Welders turn four hand controls on a small welding carriage: height, cross position, magnet release and torch clamp. One design must serve all four, which makes 1,600 a year. Datum: the knob's underside, on its axis, in mm.

- Three spindles end in M8 and reach 17 to 20 above the datum. The knob must lock on these.
- The fourth is a long M8 rod, on which the knob runs as a free nut. It draws the clamp shut with 1,000 N and reaches up to 37 above the datum. Rod, washer and knob are live with the torch's neck, at welding voltage.
- Under the knob lies a washer or a shoulder, 13 to 16 across.
- On the magnet's spindle a thin M8 nut, 4 high and 13 across flats, locks on top.
- A cable plug stands beside the cross control and leaves room for 45 across.
- Torque: 1.2 N m at the magnet, about 1.6 N m at the clamp.
- Gloved hands, spatter, knocks.

Torque in a gloved hand sets the size. At 42 across, the clamp's 1.6 N m takes 76 N at the rim, and the knob still passes the cable plug. Spatter and knocks rule out plastic, so it is turned from 6061 with a knurled rim 14 high and anodised black.

Under the rim a hub, 22 across and 6 high, lifts the fingers off whatever lies below. It also holds an M4 set screw, 3 above the underside, which locks the knob on the three spindles. On the clamp's rod that hole stays empty.

The M8 thread runs right through for 15 mm, so the rod can pass. Above it a recess, 36 across and 5 deep, sinks the 4 mm nut below the rim and leaves room for a socket. Hub, knurl and thread are cut in one chucking.

On the clamp a bare knob isn't safe to touch while the torch is live: it is metal at welding voltage, and anodising wears through. So the clamp's knob wears a closed cap of silicone rubber, 2 thick, 40 inside and 40 deep, which the rim stretches by 5% so that it grips. It goes on last, pushed down to the underside, so that it covers hub, rim and the rod's end, with 3 to spare above the rod. The hand then turns 46 across, where 1.6 N m takes 70 N. A cap that spatter has burnt through or a knock has torn must be replaced before the torch is live again. The other three knobs need none, and on the cross control it wouldn't pass the cable plug.

The model, in build123d:

```python
"""Knob. All four are alike: locked by a set screw on the spindles, a free nut on the torch clamp, where a silicone cap insulates it."""

import math
from build123d import *

EDGE = 0.5  # lead-in and edge break
LEFT = (-1, 0, 0)
UP = (0, 0, 1)
BASE = (Align.CENTER, Align.CENTER, Align.MIN)
KNOB_D, KNOB_HEAD, KNOB_HUB, KNOB_H, KNOB_RECESS_D, KNOB_RECESS = 42, 14, 22, 20, 36, 5
KNOB_THREAD, KNOB_SCREW_Z = 8, 3  # the rim's diamond knurl is rolled on the lathe and drawn plain


def place(at, along=UP, x_dir=None):
    """A place whose z points along the given way."""
    return Location(Plane(at, x_dir=x_dir, z_dir=along))


def broken(corners):
    """An outline whose corners (a, b, c) are chamfered by c."""
    points = []
    for before, corner, after in zip(corners[-1:] + corners, corners, corners[1:] + corners[:1]):
        if len(corner) == 2:
            points.append(corner)
            continue
        for other in (before, after):
            share = corner[2] / math.dist(corner[:2], other[:2])
            points.append(tuple(a + (b - a) * share for a, b in zip(corner[:2], other)))
    return points


def half_section(corners):
    """The sketch of a turned piece, from (radius, z) corners."""
    with BuildSketch(Plane.XZ) as section:
        with BuildLine():
            Polyline(*broken(corners), close=True)
        make_face()
    return section.sketch


def drilled(at, along, d, depth, lead=0):
    """A hole from a point on a face, with a chamfer of lead at its mouth."""
    with Locations(place(at, along)):
        Cylinder(d / 2, depth, align=BASE, mode=Mode.SUBTRACT)
        if lead:
            Cone(d / 2 + lead, d / 2, lead, align=BASE, mode=Mode.SUBTRACT)


under, floor = KNOB_H - KNOB_HEAD, KNOB_H - KNOB_RECESS
with BuildPart() as knob:
    revolve(half_section([(KNOB_THREAD / 2, 0), (KNOB_HUB / 2, 0, EDGE), (KNOB_HUB / 2, under), (KNOB_D / 2, under, 1), (KNOB_D / 2, KNOB_H, 1),
                          (KNOB_RECESS_D / 2, KNOB_H, EDGE), (KNOB_RECESS_D / 2, floor), (KNOB_THREAD / 2, floor)]), Axis.Z)
    drilled((KNOB_HUB / 2, 0, KNOB_SCREW_Z), LEFT, 4, KNOB_HUB / 2)

result = knob.part
```
